Needed: 3,000 bars a year that anchor the feet of a drone's camera-isolating O-rings under its hub plate. The rings, 11 mm bore and 3 mm cord, stand on edge over the middle 22 mm of the bar, with their centres 4.9 mm above its lower face, where a slotted plate backs them from below. Measured from the middle, M3 screws fix bar and plate to the hub at ±25.5 mm, and moving standoffs 5 mm in diameter pass down at ±16.5 mm and need 1.5 mm of play all round. If the rings tear, the camera's 17 N comes down on the middle of the bar.

Three things share this strip: rings in the middle, free holes for the standoffs, and fixing screws outside them.

Under the rings the bar is 6 mm wide. Its lower edges then lie √(3² + 4.9²) = 5.75 mm from the rings' centres and press 0.25 mm into the cord. A 5 mm standoff with 1.5 mm of play needs an 8 mm hole, wider than the bar, so it swells to 12 mm there and leaves 2 mm of wall. From there it tapers to ends of 3.5 mm radius round the 3.4 mm screw holes.

The 12 mm swelling is wider than the rings' bore, but its girth is 28 mm against 34.5 mm inside a ring, so a ring slips over it as an oval.

I use 2 mm 7075-T6, routed, tumbled to round the edges against the silicone, and anodised.

CAD program (FreeCAD, mm):

```python
"""Lower isolator bar."""

import FreeCAD as App
import Part
from FreeCAD import Vector
from math import sqrt

PLATE_T = 2  # the bar's thickness
SCREW_HOLE = 3.4
CORNER_R = 1.2  # least inside corner, for a 2 mm router bit
ISOLATOR_PITCH = 51
HANGER_PITCH = 33
HANGER_HOLE = 8
BAR_W, BAR_BOSS_R, ISOLATOR_END_R = 6, 6, 3.5


def belt(xa, ra, xb, rb):
    """The face inside a belt led anticlockwise round two circles on the x axis, the left one first."""
    c = (ra - rb) / (xb - xa)
    s = sqrt(1 - c**2)
    a_low, a_high = Vector(xa + ra * c, -ra * s, 0), Vector(xa + ra * c, ra * s, 0)
    b_low, b_high = Vector(xb + rb * c, -rb * s, 0), Vector(xb + rb * c, rb * s, 0)
    return Part.Face(Part.Wire([
        Part.LineSegment(a_low, b_low).toShape(),
        Part.Arc(b_low, Vector(xb + rb, 0, 0), b_high).toShape(),
        Part.LineSegment(b_high, a_high).toShape(),
        Part.Arc(a_high, Vector(xa - ra, 0, 0), a_low).toShape(),
    ]))


def pair(pitch):
    return (-pitch / 2, pitch / 2)


end = belt(HANGER_PITCH / 2, BAR_BOSS_R, ISOLATOR_PITCH / 2, ISOLATOR_END_R)
end = end.extrude(Vector(0, 0, PLATE_T))
bar = Part.makeBox(HANGER_PITCH, BAR_W, PLATE_T, Vector(-HANGER_PITCH / 2, -BAR_W / 2, 0))
bar = bar.multiFuse([end, end.rotated(Vector(0, 0, 0), Vector(0, 0, 1), 180)]).removeSplitter()

# the inside corners, where the bar's sides run into the bosses
corner_x = HANGER_PITCH / 2 - sqrt(BAR_BOSS_R**2 - (BAR_W / 2)**2)
corners = [
    e for e in bar.Edges
    if abs(abs(e.CenterOfMass.x) - corner_x) < 0.01
    and abs(abs(e.CenterOfMass.y) - BAR_W / 2) < 0.01
    and abs(e.CenterOfMass.z - PLATE_T / 2) < 0.01
]
bar = bar.makeFillet(CORNER_R, corners)

holes = [Part.makeCylinder(HANGER_HOLE / 2, PLATE_T + 2, Vector(x, 0, -1)) for x in pair(HANGER_PITCH)]
holes += [Part.makeCylinder(SCREW_HOLE / 2, PLATE_T + 2, Vector(x, 0, -1)) for x in pair(ISOLATOR_PITCH)]

result = bar.cut(holes)
Part.show(result)
```
